A robot joint reads its output angle from a magnetic ring on the end of a slowly turning cable tube. Design the piece that holds the ring there. Heights are from the top of the fixed sensor board.

- Tube: steel, 17.9 mm outside, 15 mm bore, ending at 6.8 mm. A nylon liner inside it runs on to 7.8 mm.
- Ring: 20 × 34 × 1.3 mm, facing down; its face must stand at 1.3 mm, 0.4 mm above the sensor.
- A second board's underside is at 8.0 mm, with a 21 mm hole. A fixed guide reaches down through that hole to 8.4 mm. Guide and second board are taken off before the piece.
- The ring must not slip or tilt. The load is its own weight, at up to 180°/s.
- The piece must come off from above with small hand tools, since the joint opens only without it.
- 1,200 a year.

The ring's height matters most, so the piece takes it straight from the tube. A lip of 15 mm bore inside the top rests on the tube's end, and the seat for the ring is turned in the same clamping. The 0.4 mm gap must still be measured, for it also hangs on the sensor board's height: a 1.2 mm board alone may be 0.12 mm thicker or thinner. A plastic feeler strip does it before the second board goes on. A shim under the lip widens the gap, and turning back the lip's underside narrows it. The sensor board itself is not shimmed, for the motor's sensor hangs under it, 0.4 mm above a ring of its own.

The ring is glued under a flange 34 mm across and 1 mm thick, round a 19.9 mm pilot. The pilot stops 0.3 mm short of the ring's face, so it cannot touch the sensor.

Above the flange a 26 mm boss gives a 4 mm wall for two M2 × 4 set screws, 120° apart. They grip the tube and come undone from the side, between the boards. Over the last millimetre the piece narrows to 20 mm, below the second board's hole.

It carries almost nothing, so I turn it from 6061 bar. Aluminium does not disturb the ring's field.

The part in build123d (millimetres):

```python
"""Large output hub. z runs up from the joint's output face; the top of the sensor board is at z = 98.2."""

from types import SimpleNamespace
from build123d import *

GLUE_GAP = 0.1
LEAD_IN, EDGE = 0.5, 0.3
DRILL_POINT = 0.3  # its length, times the drill's diameter
MODULE = dict(
    name=("Large", "Small"),
    # the metals of output flange, clamp ring and hub: the wrist's are light, for the shoulder's sake
    carrier=("steel C45", "aluminium 6061-T6"), clamp=("steel C45", "aluminium 7075-T6"), hub_metal=("alloy steel 42CrMo4", "aluminium 7075-T6"),
    # housing
    barrel_d=(120, 84), port_d=(118, 78), port_z=(76, 57), port_x=(75, 50), wall=(4.5, 3.5),
    back_r=(52, 39), crotch_r=(4, 2),
    rim_x=(45, 33), rim_half=(57, 39.5), rim_egg=(0.01, 0.08),  # the cap's rim: its reach toward the port, and its oval
    ring_d=(96, 68), ring_z=(52, 39), boss_d=(82, 60), boss_z=(87, 65),  # gear ring and motor boss
    # Beside a spigot or pilot every dowel is a coiled spring pin, which takes up the error between two drilled holes
    # seams: radial dowels carry the torque, and radial screws draw the port's ring tight on the spigot
    spigot_d=(98, 64), spigot_len=(13, 9), spigot_bore=(82, 50), collar_d=(114, 74.5),
    seam_count=(12, 8), seam_m=(4, 3), seam_screw=(12, 8), seam_z=(7, 4.5), seam_dowel=((4, 16), (3, 12)),
    seat_end_d=(16, 12), band_w=(11.5, 7.8),
    # crossed-roller bearing RB7013 or RA5008 and its clamps
    roller_bore=(70, 50), roller_d=(100, 66), roller_z=(4.5, 3.5), roller_w=(13, 8), race_d=(78, 54), relief_d=(92, 60),
    clamp_d=(115, 80), clamp_pcd=(107, 72), clamp_count=(12, 8),
    flange_pcd=(57, 40), flange_m=(5, 3), flange_screw=(14, 10), flange_dowel=((5, 12), (3, 8)), flange_bore=(42, 28.5), dish_z=(-6, -4.5), hub_bore=(65, 45), hub_z=(20, 13.5),
    # strain-wave set, high-torque size 25 or standard size 17, 34 or 26.5 from the cup's boss to the back of the circular spline
    ratio=(120, 100),
    cup_boss_d=(40, 27.2), cup_boss_z=(8, 4), cup_floor_z=(11, 6.5), cup_boss_w=(6, 4.5), cup_d=(62.4, 42.6), cup_pcd=(30, 20), cup_m=(6, 4), cup_screw=(20, 14),
    gear_d=(85, 60), gear_z=(32, 24), gear_w=(10, 6.5), gear_pcd=(75, 54), gear_m=(4, 3), gear_screw=(20, 16),
    cup_dowel=((5, 16), (3, 12)), gear_dowel=((4, 16), (3, 12)), gear_dowel_z=(36, 26.5),
    pin_floor=(1, 0.8), pin_room=(0.5, 0.3),  # spring pins are hollow, so their holes in hub and nut ring stop short of the gear's grease
    wave_z=(28, 21), wave_w=(5, 4.5), wave_lead_in=(0.8, EDGE), wave_dish_d=(44, 31),
    # bearing plate, ball bearings 6805 or 6803, and the seals on both sides of the wave generator: the inner one runs on the shaft's nose
    plate_w=(4, 3.5), plate_boss_d=(42, 30), seal_d=(32, 23), seal_z=(34.5, 27), seal_w=(4, 3), nose_d=(22, 15), inner_seal_d=(28, 21),
    shaft_d=(25, 17), shaft_bore=(19, 13), ball_d=(37, 26), ball_w=(7, 5), ball_race_d=(28.8, 19.9),
    # frameless motor
    stator_d=(68, 48), stator_bore=(46, 29), stator_z=(49, 40), stack=(28, 14), winding=(4, 3), rotor_bore=(28, 19.5), rotor_len=(28, 15), rotor_collar=(1.5, 2),
    lead_y=(-9, -6),
    # cable tube, brake, encoders and boards
    tube_d=(18, 12), tube_bore=(15, 10), bush_d=(20, 14), catch_r=(31.5, 21),
    # The nested wave springs, in N and N/mm. The bearings' keeps above the wave generator's thrust over 0.3 of tolerance
    bearing_spring=((170, 70), (85, 45)), brake_spring=((150, 70), (65, 40)),
    ring=((20, 34), (15, 29)), head=("iC-MU150", "iC-MU"), head_r=(13.48, 11.24),  # two-track nonius rings of 32 pole pairs, and their read heads
    board_d=(82, 59), board_flat=(33, 20.5), board_hole=(21, 15), spacer_pcd=(74, 52),
    power_d=(3.5, 3), bus_d=(2.4, 2), motor_lead_d=(3.5, 2.8), bend_r=(12, 9), tube_plug_y=(25, 18.5),
    # cap: its screws in the plane of the rim, and the ovals of its side and its top (front x, z, back x, z, half width) above the rim's lowest point
    cap_wall=(2.5, 2), cap_m=(3, 2.5), cap_screw=(8, 8), cap_seat=(2.5, 2), cap_lug=(10, 8), cap_stop=(5.4, 4.9),
    cap_holes=(((-65, 0), (56, 22), (56, -22)), ((-46.5, 0), (42, 14.5), (42, -14.5))),
    cap_rows=(((-58.5, 50, 40, 106, 53), (-48.5, 83, 32, 106.5, 43)), ((-41.5, 42, 27, 78, 35), (-35, 72, 19, 81.5, 29))),  # the sides have draft
    cap_shoulder=((0.18, 0.13), (0.25, 0.22)),
    # ratings at the joint
    rated=(140, 39), peak=(180, 54), speed=(180, 225),
)
BAND_T = 1.5
PILOT_LEN = 1.5
RUN_GAP = 0.5
WASHER_GAP = 1.5
LIP_T, LIP_W, PLATE_STEP = 2, 1.25, 0.5  # the housing's lip locates the rear bearing, and the bearing plate has a seat of its own
STATOR_LEDGE, WINDING_ROOM, BALL_WALL = 1.5, 1, 3.5  # the stator stops on a ledge, and the large one's windings lie in recesses round the two bearings
SLEEVE_FLANGE = 0.6
SHIM_T = 0.2
PRESSURE_T = 0.8
LINING_T = 0.5
RATCHET_T = 1.5
RATCHET_RIM = 3.5
SLEEVE_NECK = 1
NUT_T = 3.3
RING_T = 1.3
HEAD_T = 0.9
HEAD_GAP = 0.4
MOUTH_Z, OUTPUT_HUB_WALL, SET_SCREW, SET_SCREW_Z, SET_SCREW_ANGLES = 19, 1, (2, 4), 16.3, (100, 220)  # above the motor boss
LOW_SPACER = 10
HIGH_SPACER = 8
ENCODER_BOARD_T = 1.2
DRIVE_BOARD_T = 1.6
GUIDE_RIM = 0.75
TIE_W = 2.5


def module(size):
    """The sizes of one kind of module, with those that follow from them."""
    s = SimpleNamespace(**{name: pair[size] for name, pair in MODULE.items()})
    s.rebate_d = s.port_d - 2 * BAND_T
    s.seam_seat = s.rebate_d - 2 * (s.seam_m + EDGE)
    s.roller_end = s.roller_z + s.roller_w
    s.gear_end = s.gear_z + s.gear_w
    s.ledge_z = s.gear_end + s.plate_w
    s.plate_d = s.gear_d - PLATE_STEP
    s.washer_z = s.seal_z + s.seal_w
    s.front_ball_z = s.washer_z + WASHER_GAP
    s.inner_seal_z = s.wave_z - 1 - s.seal_w
    s.nose_z = s.inner_seal_z + RUN_GAP
    s.stack_end = s.stator_z + s.stack
    s.recess_d = s.stator_d - 2 * STATOR_LEDGE
    s.recess_z = s.stack_end + s.winding + WINDING_ROOM
    s.front_recess_z = s.stator_z - s.winding - WINDING_ROOM
    s.ball_boss_d = s.ball_d + 2 * BALL_WALL
    s.ball_floor_z = s.boss_z - LIP_T
    s.rear_ball_z = s.ball_floor_z - s.ball_w
    s.lip_d = s.ball_d - 2 * LIP_W
    s.shaft_end_d = s.shaft_d - 1
    s.neck_d = s.shaft_d + 2 * SLEEVE_NECK
    s.spring_d = s.lip_d - 2 * RUN_GAP
    s.lining_d = s.rotor_bore + 2 * RATCHET_RIM - 0.5
    s.shim_z = s.ball_floor_z + RUN_GAP + SLEEVE_FLANGE
    s.pressure_z = s.shim_z + SHIM_T + WASHER_GAP
    s.ratchet_z = s.pressure_z + PRESSURE_T + LINING_T
    s.step_z = s.ratchet_z + RATCHET_T + LINING_T
    s.motor_ring_z = s.step_z + NUT_T
    s.shaft_end = s.motor_ring_z - 0.2
    s.cup_boss_end = s.cup_boss_z + s.cup_boss_w
    s.hub_floor_z = s.cup_boss_z + PILOT_LEN
    s.flange_dowel_depth = s.hub_floor_z - s.pin_floor - DRILL_POINT * s.flange_dowel[0]
    s.flange_dowel_z = s.flange_dowel_depth - s.pin_room - s.flange_dowel[1]
    s.cup_dowel_depth = s.cup_screw - s.cup_boss_end - s.pin_floor - DRILL_POINT * s.cup_dowel[0]
    s.cup_dowel_z = s.cup_boss_end + s.cup_dowel_depth - s.pin_room - s.cup_dowel[1]
    s.lead_z = s.stack_end + 1
    s.encoder_z = s.boss_z + LOW_SPACER
    s.output_ring_z = s.encoder_z + ENCODER_BOARD_T + HEAD_T + HEAD_GAP
    s.drive_z = s.encoder_z + ENCODER_BOARD_T + HIGH_SPACER
    s.plug_z = s.drive_z + DRIVE_BOARD_T
    s.lane = s.power_d / 2 + 0.1
    s.tie_y = s.board_hole / 2 + GUIDE_RIM + RUN_GAP + TIE_W / 2
    return s


LARGE = module(0)
DOWN = (Align.CENTER, Align.CENTER, Align.MAX)


def radial(d, z, angles):
    """Places on a cylinder, their z pointing outward."""
    return [Rot(0, 0, angle) * Pos(d / 2, 0, z) * Rot(0, 90, 0) for angle in angles]


def bore(d, depth):
    Cylinder(d / 2, depth, align=DOWN, mode=Mode.SUBTRACT)


def half_section(corners):
    """The face of a round piece from corners (diameter, z); a third figure chamfers that corner, or rounds it if negative."""
    with BuildSketch() as section:
        Polygon(*[(c[0] / 2, c[1]) for c in corners], align=None)
        for d, z, size in (c for c in corners if len(c) > 2):
            corner = section.vertices().sort_by_distance((d / 2, z, 0))[0]
            if size > 0:
                chamfer(corner, size)
            else:
                fillet(corner, -size)
    return Plane.XZ * section.sketch.face()


def turned(corners, mode=Mode.ADD):
    revolve(half_section(corners), Axis.Z, mode=mode)


def output_hub_section(s):
    """It carries the output's encoder ring. With its set screws undone it comes off, and the joint opens."""
    (inner, outer), boss, neck = s.ring, s.tube_d + 2 * SET_SCREW[1], s.tube_d + 2 * OUTPUT_HUB_WALL
    pilot, low, seat, top = inner - GLUE_GAP, s.output_ring_z + EDGE, s.output_ring_z + RING_T, s.boss_z + MOUTH_Z
    return [(s.tube_d, low, EDGE), (pilot, low), (pilot, seat), (outer, seat), (outer, seat + OUTPUT_HUB_WALL), (boss, seat + OUTPUT_HUB_WALL), (boss, top - 1),
            (neck, top - 1), (neck, top, EDGE), (s.tube_bore, top, LEAD_IN), (s.tube_bore, top - 1), (s.tube_d, top - 1)]


def set_screws(s, play=0):
    return radial(s.tube_d + 2 * SET_SCREW[1] - play, s.boss_z + SET_SCREW_Z, SET_SCREW_ANGLES)


s = LARGE

with BuildPart() as piece:
    turned(output_hub_section(s))
    with Locations(*set_screws(s)):
        bore(SET_SCREW[0], SET_SCREW[1] + 1)

result = piece.part
```
